Needed: the fixed internal gear of a two-stage planetary gearbox, which is also the middle of its outer body. Distances run from its rear end.
- Teeth of module 0.8, 20°. Three 27-tooth planets run round an 18-tooth sun, from 11.5 to 17.5; four 24-tooth planets run round a 24-tooth sun, from 24.1 to 34.5. Mesh play 0.08 mm.
- Peak torque: 76 N m from the planets (185 N per mesh at the 27-tooth planets, 521 N at the 24-tooth ones), 4 from the rear housing.
- Rear housing: 78 mm bore, 6 deep. Front housing: 78 mm bore, 10 deep. Their edges stand 19 apart, 84 mm outside; the ring's ends seat in both.
- An O-ring 77 × 1.5 lies under each edge, in a room of 80.3 mm.
- On a 70 mm circle: four M5 screws pass through at 45°, and two 5 mm torque pins enter 10 mm from the front at 0 and 180°.
- Outside is hosed down. Yearly need: 5,000.

Both planet sets fit the same ring: 18 + 2 × 27 = 72 and 24 + 2 × 24 = 72 teeth. So the teeth run straight through and one broach cuts them all.

The blank is quenched and tempered 42CrMo4 tube. Spigots and bore are turned in one chucking, which keeps the teeth true to the housings. Nitriding then hardens the flanks.

The length is 6 + 19 + 10 = 35 mm. The 84 mm band stops 0.1 mm short of each housing edge, so that the clamping force goes through the ground ends and not the seams. The spigots are 77.96 mm, 0.04 mm loose in their bores.

Screw holes of 5.5 mm leave 2.4 mm of steel outside the tooth roots. The pin holes are 5 mm, so spring pins sit tight; each takes 80,000 / 70 = 1,140 N.

The part in CadQuery (millimetres):

```python
"""Ring gear."""

from math import acos, cos, degrees, radians, sin, tan
import cadquery as cq

BODY_D = 84
BAND_L = 19
SPIGOT_D, SPIGOT_FIT, FRONT_SPIGOT, REAR_SPIGOT = 78, 0.04, 10, 6
RING_L = FRONT_SPIGOT + BAND_L + REAR_SPIGOT
SEAM_GAP = 0.1  # the ring seats on its ground ends
BAND = (REAR_SPIGOT + SEAM_GAP, REAR_SPIGOT + BAND_L - SEAM_GAP)
SEAM, EDGE, ROOT = 0.3, 0.6, 0.5  # chamfers at the seams and on other turned edges; radius in turned corners
SCREW_CIRCLE = 70
SCREW_HOLE = 5.5
RING_PIN_D = 5
MODULE, PRESSURE_ANGLE, THINNING = 0.8, 20, 0.04
RING_TEETH, RING_BORE = 72, 56.4


def polar(radius, angle):
    return radius * cos(radians(angle)), radius * sin(radians(angle))


def toothed(teeth, low, high, root, crest, thinning):
    """Involute flanks from radius low to high, joined by arcs through root and crest. A tooth of this outline lies on +x, and cuts a gap in the ring there."""
    alpha = radians(PRESSURE_ANGLE)
    base = base_radius(teeth)
    half = 90 / teeth + degrees(tan(alpha) - alpha - thinning / (MODULE * teeth))
    radii = [low + (high - low) * (k / 4) ** 2 for k in range(5)]
    flank = [(r, half - degrees(tan(acos(base / r)) - acos(base / r))) for r in radii]
    pitch = 360 / teeth
    outline = cq.Workplane("XY").moveTo(*polar(low, -flank[0][1]))
    for turn in [pitch * k for k in range(teeth)]:
        up = [polar(r, turn - angle) for r, angle in flank]
        down = [polar(r, turn + angle) for r, angle in reversed(flank)]
        outline = (
            outline.spline(up[1:], includeCurrent=True)
            .threePointArc(polar(crest, turn), down[0])
            .spline(down[1:], includeCurrent=True)
            .threePointArc(polar(root, turn + pitch / 2), polar(low, turn + pitch - flank[0][1]))
        )
    return outline.close()


def base_radius(teeth):
    return polar(MODULE * teeth / 2, PRESSURE_ANGLE)[0]


def tip_d(teeth):
    return MODULE * (teeth + 2)


def ring_teeth():
    return toothed(RING_TEETH, RING_BORE / 2, tip_d(RING_TEETH) / 2, RING_BORE / 2, MODULE * (RING_TEETH / 2 + 1.25), -THINNING)


band, spigot, bore, (rear, front) = BODY_D / 2, (SPIGOT_D - SPIGOT_FIT) / 2, RING_BORE / 2, BAND
ring = (
    cq.Workplane("XZ")
    .moveTo(bore - EDGE, 2 * EDGE)
    .lineTo(bore + EDGE, 0)
    .lineTo(spigot - EDGE, 0)
    .lineTo(spigot, EDGE)
    .lineTo(spigot, rear - ROOT)
    .tangentArcPoint((ROOT, ROOT))
    .lineTo(band - SEAM, rear)
    .lineTo(band, rear + SEAM)
    .lineTo(band, front - SEAM)
    .lineTo(band - SEAM, front)
    .lineTo(spigot + ROOT, front)
    .tangentArcPoint((-ROOT, ROOT))
    .lineTo(spigot, RING_L - EDGE)
    .lineTo(spigot - EDGE, RING_L)
    .lineTo(bore - EDGE, RING_L)
    .close()
    .revolve(360, (0, 0, 0), (0, 1, 0))
)
ring = (
    ring.faces(">Z")
    .workplane(origin=(0, 0, 0))
    .polarArray(SCREW_CIRCLE / 2, 45, 360, 4)
    .hole(SCREW_HOLE)
)
ring = (
    ring.faces(">Z")
    .workplane(origin=(0, 0, 0))
    .polarArray(SCREW_CIRCLE / 2, 0, 360, 2)
    .hole(RING_PIN_D)
)

result = ring.cut(ring_teeth().extrude(RING_L))
```
